A swimming robot has an upright acrylic plate, 3 mm thick, standing over the middle of its upper rail. At two places, 78 mm apart, a pair of brackets grips the plate, but each bracket stops 3 mm short of the plate's face. Design the piece that fills that gap.

Datum is the M3 bolt that passes through bracket, filler and plate. The rail's top lies 13 mm below it, with a 6 mm slot along its middle. The bracket reaches 12 mm to either side and 13 mm above. The plate's upright edge lies 13 mm outside the rear bolt and 33 mm outside the front one; toward the other bolt, and upward, there is room.

The filler carries the bolt's clamping force and spreads side pushes on the plate. It is wetted and dried at every outing. One shape should serve both faces and both ends: four per robot, forty a year.

The gap is 3 mm, so 3 mm marine plywood fills it as it comes. It is laser-cut and then varnished against the wetting. Wood is softer than acrylic and beds against the plate under the bolt.

The piece is 31 × 37 mm. Half its thickness stands on the rail's top beside the slot, which keeps it from turning about its single 3.4 mm hole. On the outer side it ends flush with the bracket, 12 mm from the bolt; at the rear that is within 1 mm of the plate's edge. On the inner side it reaches 19 mm, and upward 24 mm. So it supports the plate 7 mm beyond the bracket sideways and 11 mm above it, and the plate does not bend over the bracket's hard edge.

The outline is lopsided but flat, so turning it over gives the other hand, and one cutting file covers all four places.

The model, in build123d:

```python
"""Dorsal packer, drawn flat. X runs from the bolt toward the other bolt; Y runs up from the robot's centre line, 97 mm below the bolt."""

from build123d import *

CLEAR = {2: 2.4, 2.5: 2.9, 3: 3.4, 4: 4.5}  # clearance holes, ISO 273 medium
PROFILE = 20
FACE = PROFILE / 2
RAIL_Z = 74
RAIL_TOP = RAIL_Z + FACE
PLATE_T = 3
BRACKET_W = 24
DORSAL_BOLT_Z = 97
PACKER_W, PACKER_H = 31, 37
CUT = Mode.SUBTRACT


def level(z):
    return Plane.XY.offset(z)


def oblong(x0, x1, y0, y1, radius=0, mode=Mode.ADD):
    with Locations(((x0 + x1) / 2, (y0 + y1) / 2)):
        RectangleRounded(x1 - x0, y1 - y0, radius, mode=mode) if radius else Rectangle(x1 - x0, y1 - y0, mode=mode)


def discs(spots, d, mode=Mode.ADD):
    with Locations(*spots):
        Circle(d / 2, mode=mode)


def dorsal_packer_outline():
    with BuildSketch() as packer:
        oblong(-BRACKET_W / 2, PACKER_W - BRACKET_W / 2, RAIL_TOP, RAIL_TOP + PACKER_H, 1)
        discs([(0, DORSAL_BOLT_Z)], CLEAR[3], CUT)
    return packer.sketch


sketch = dorsal_packer_outline()
thickness = PLATE_T
z0 = 0

with BuildPart() as plate:
    with BuildSketch(level(z0)):
        add(sketch)
    extrude(amount=thickness)

result = plate.part
```
